We need a thumb pad for the release of a plug-in power supply. It sits on the tongue of a 0.8 mm steel spring strip. Take the tongue's middle plane and the front face of the cross-web behind it as datum.

The tongue leaves the web by a bend of 1.2 mm inside radius. From there the web runs outboard, and its front face is flat up to 5.1 mm from the middle plane. The tongue is 15 mm wide, narrows to 11 between 2.2 and 4.2 mm from the web, and ends at 14.2. A 4 mm hole lies on its centreline at 9 mm.

The thumb presses the outboard face sideways with up to 15 N and must not slip back towards the case. A mains plug may stand 2.5 mm inboard of the middle plane; the case's side plane is 7.9 mm outboard. Keep within 20 mm ahead of the web.

The pad must never work loose. It is used indoors, near mains parts, so it has to be flame retardant. Yearly need: 300,000.

The pad is PC-ABS V0, moulded over the tongue, which leaves no clip or glue to come loose. Plastic fills the 4 mm hole and ties the two faces together, so the pad can't slide off. The parting follows the middle of the strip.

The body is 17 mm high and 4.2 thick, which puts 1.7 mm of plastic on each side of the steel. Its inboard face is then 2.1 mm from the middle plane and clears the plug. It reaches 17 mm ahead of the web, 2.8 beyond the tongue's end, and its rear edge wraps the bend.

On the outboard face, nine ribs 0.35 mm high give grip. At the rear a curved stop rises 3 mm above that face and keeps the thumb from sliding towards the case. Draft is 1°, and the outer edges are rounded by 1 mm.

The part in FreeCAD (millimetres):

```python
"""Latch pad."""

import math

import FreeCAD as App
import Part
from FreeCAD import Vector

T = 0.8  # sheet
DRAFT = 1
LATCH_W, CRANK_R = 15, 1.2
TONGUE_W, TONGUE_L = 11, 13
GRIP_T, GRIP_H, GRIP_L, GRIP_RIBS, GRIP_PITCH, GRIP_FLARE = 4.2, 17, 17, 9, 1.6, 3

ORIGIN, X_AXIS, Z_AXIS = Vector(0, 0, 0), Vector(1, 0, 0), Vector(0, 0, 1)


def make_latch_strip():
    """The end of the latch's sheet that the pad sits on: its crank and its tongue."""
    half, crank = LATCH_W / 2, CRANK_R + T
    x, y = T / 2 + CRANK_R, -CRANK_R  # centre of the bend
    c = math.sqrt(0.5)

    # crank: the bend and the web, which runs outboard (+X)
    outer = Part.Arc(
        Vector(x - crank, y, -half),
        Vector(x - crank * c, y + crank * c, -half),
        Vector(x, y + crank, -half),
    )
    web = Part.makePolygon([
        Vector(x, y + crank, -half),
        Vector(GRIP_T / 2 + GRIP_FLARE, T, -half),
        Vector(GRIP_T / 2 + GRIP_FLARE, 0, -half),
        Vector(x, 0, -half),
    ])
    inner = Part.Arc(
        Vector(x, 0, -half),
        Vector(x - CRANK_R * c, y + CRANK_R * c, -half),
        Vector(x - CRANK_R, y, -half),
    )
    end = Part.makeLine(Vector(x - CRANK_R, y, -half), Vector(x - crank, y, -half))
    profile = Part.Wire([outer.toShape()] + web.Edges + [inner.toShape(), end])
    strip = Part.Face(profile).extrude(Vector(0, 0, LATCH_W))

    # tongue, with a hole that keys the pad
    points = [
        (y, half), (y - 1, half), (y - 3, TONGUE_W / 2), (y - TONGUE_L, TONGUE_W / 2),
        (y - TONGUE_L, -TONGUE_W / 2), (y - 3, -TONGUE_W / 2), (y - 1, -half), (y, -half),
    ]
    outline = Part.makePolygon([Vector(-T / 2, py, pz) for py, pz in points + points[:1]])
    tongue = Part.Face(outline).extrude(Vector(T, 0, 0))
    hole = Part.makeCylinder(4 / 2, T, Vector(-T / 2, y - 0.6 * TONGUE_L, 0), X_AXIS)
    return strip.fuse(tongue.cut(hole))


def make_pad():
    """The grip's body: drafted to both sides from its middle, with rounded corners."""
    corner_r = 1.8
    mid_y = (T / 2 - GRIP_L) / 2
    core_y, core_z = (GRIP_L + T / 2) / 2 - corner_r, GRIP_H / 2 - corner_r
    end_r = corner_r - GRIP_T / 2 * math.tan(math.radians(DRAFT))

    core = Part.makeBox(
        GRIP_T, 2 * core_y, 2 * core_z, Vector(-GRIP_T / 2, mid_y - core_y, -core_z)
    )
    rim = Part.Face(Part.makePolygon([
        Vector(-GRIP_T / 2, 0, 0),
        Vector(-GRIP_T / 2, end_r, 0),
        Vector(0, corner_r, 0),
        Vector(GRIP_T / 2, end_r, 0),
        Vector(GRIP_T / 2, 0, 0),
        Vector(-GRIP_T / 2, 0, 0),
    ]))
    corner = rim.revolve(ORIGIN, X_AXIS, 90)

    # each corner, and the side that runs from it
    parts = []
    for i, (y, z, length) in enumerate([
        (core_y, core_z, 2 * core_z),
        (-core_y, core_z, 2 * core_y),
        (-core_y, -core_z, 2 * core_z),
        (core_y, -core_z, 2 * core_y),
    ]):
        side = rim.extrude(Vector(0, 0, -length))
        for shape in (corner, side):
            parts.append(
                shape.rotated(ORIGIN, X_AXIS, 90 * i).translated(Vector(0, mid_y + y, z))
            )
    body = core.multiFuse(parts).removeSplitter()

    edges = [e for e in body.Edges if abs(abs(e.CenterOfMass.x) - GRIP_T / 2) < 1e-4]
    return body.makeFillet(1, edges)


def make_stop_section(x, tip, h, y):
    """An arc over its chord, across the pad at y."""
    arc = Part.Arc(Vector(x, y, h), Vector(tip, y, 0), Vector(x, y, -h))
    return Part.Wire([arc.toShape(), Part.makeLine(Vector(x, y, -h), Vector(x, y, h))])


pad = make_pad()

# the thumb's stop
stop_x, stop_tip, stop_h = 0.5, GRIP_T / 2 + GRIP_FLARE, LATCH_W / 2
stop_r = (stop_h**2 + (stop_tip - stop_x) ** 2) / (2 * (stop_tip - stop_x))
inset = 2 * math.tan(math.radians(30))
end_x, end_tip = stop_x + inset, stop_tip - inset
end_h = math.sqrt((stop_r - inset) ** 2 - (end_x - (stop_tip - stop_r)) ** 2)
stop = Part.makeLoft(
    [
        make_stop_section(stop_x, stop_tip, stop_h, 0),
        make_stop_section(end_x, end_tip, end_h, -2),
    ],
    True,  # solid
    True,  # ruled
)

rib_l, rib_w, rib_h = GRIP_L - 5, 0.9, 0.35
rib_inset = rib_h * math.tan(math.radians(30))
rib = Part.makeWedge(
    -rib_l / 2, 0, -rib_w / 2, -rib_w / 2 + rib_inset, -rib_l / 2 + rib_inset,
    rib_l / 2, rib_h, rib_w / 2, rib_w / 2 - rib_inset, rib_l / 2 - rib_inset,
).rotated(ORIGIN, Z_AXIS, -90)
ribs = [
    rib.translated(
        Vector(GRIP_T / 2, -GRIP_L / 2 - 0.5, (i - (GRIP_RIBS - 1) / 2) * GRIP_PITCH)
    )
    for i in range(GRIP_RIBS)
]

result = pad.multiFuse([stop] + ribs).cut(make_latch_strip()).removeSplitter()
Part.show(result)
```
